Please design the steelwork that holds one end of three insulator stacks, between which a panelboard's live bars are clamped.

Datum: x = 0 is the face the stacks press on, z = 0 the front of the two cross members it stands on, y = 0 mid-length. The stacks are 38 mm across and centred at z = 44, y = 0 and ±315. A 3/8 in bolt runs through each and is tightened behind your part. The cross members offer #10-32 threads at x = 15.5, y = ±262.5 and ±332.5. Another piece's foot begins at x = 26.6.

Fault forces on the three bars cancel along each stack, so you carry the bolts' clamping and half of the bus, some 45 N, hanging along y. It must be earthed. Indoors, dry. Two a panel, 6,000 a year; the presses take nothing over half a metre.

A plain angle does this: a foot on the cross members and a web for the stacks. It is 730 mm long, beyond the presses, so it is turret-punched from 2.5 mm galvanised sheet and folded once. The zinc also gives a bare, conducting seat for the earth bond, with no painting.

The web stands 80 mm high. It backs the whole 38 mm end of each insulator, with 17 mm of sheet above it. Three 10.5 mm holes pass the 3/8 in bolts.

The foot is 24.5 mm deep, which stops 2 mm short of the neighbouring foot and leaves 6 mm of sheet outside the screw holes. These are 5.6 mm for #10 screws, so four of them can be started before any is tight. The ends run 32.5 mm past the last holes. With 45 N on four screws, strength isn't what sizes the part; a flat, stiff seat is.

The part in build123d (millimetres):

```python
"""Bus support. An angle that takes the insulator stacks; its inner face is x = 0."""

import math
from build123d import *

SIDES = (1, -1)
ROW = 35  # pole pitch, the unit of the breaker space
CLEAR_10 = 5.6
CLEAR_38 = 10.5
STEEL_T = 2.5
CROSS_Y = 8.5 * ROW
CROSS_TOP = 24
FOOT, FOOT_SCREW = 24, 13  # rear flanges, from the outer face
EARTH_GAP = 26
BAR_W = 76
BAR_Z = (CROSS_TOP + EARTH_GAP, CROSS_TOP + EARTH_GAP + BAR_W)
SUPPORT_TOP, SUPPORT_L = 104, 730
STACK_Y = (-9 * ROW, 0, 9 * ROW)
STACK_Z = BAR_Z[0] + 18


class Strip(BaseSketchObject):
    """The section of bent sheet: t thick about a centre line through points, with inner radius r."""

    def __init__(self, points, t, r=None, mode=Mode.ADD):
        points, edges, ends = [Vector(p) for p in points], [], []
        ways = [(b - a).normalized() for a, b in zip(points, points[1:])]
        for side in SIDES:
            across = [Vector(-w.Y, w.X) * (side * t / 2) for w in ways]
            at = points[0] + across[0]
            for k, corner in enumerate(points[1:-1]):
                setback = ((r or t) + t / 2) * math.tan(math.radians(ways[k].get_angle(ways[k + 1])) / 2)
                start, end = corner - ways[k] * setback + across[k], corner + ways[k + 1] * setback + across[k + 1]
                edges += [Edge.make_line(at, start), Edge.make_tangent_arc(start, ways[k], end)]
                at = end
            edges.append(Edge.make_line(at, points[-1] + across[-1]))
            ends.append((points[0] + across[0], points[-1] + across[-1]))
        face = Face(Wire.combine(edges + [Edge.make_line(a, b) for a, b in zip(*ends)])[0])
        super().__init__(face if face.normal_at().Z > 0 else -face, mode=mode)


CROSS_FLANGE_Y = [s * CROSS_Y + k * ROW for s in SIDES for k in SIDES]

with BuildPart() as support:
    with BuildSketch(Plane.XZ):
        Strip([(STEEL_T + FOOT - 2, STEEL_T / 2), (STEEL_T / 2, STEEL_T / 2), (STEEL_T / 2, SUPPORT_TOP - CROSS_TOP)], STEEL_T)
    extrude(amount=SUPPORT_L / 2, both=True)
    with Locations([(STEEL_T + FOOT_SCREW, y) for y in CROSS_FLANGE_Y]):
        Hole(CLEAR_10 / 2)
    with Locations([Plane.YZ * Pos(y, STACK_Z - CROSS_TOP) for y in STACK_Y]):
        Hole(CLEAR_38 / 2)

result = support.part
```
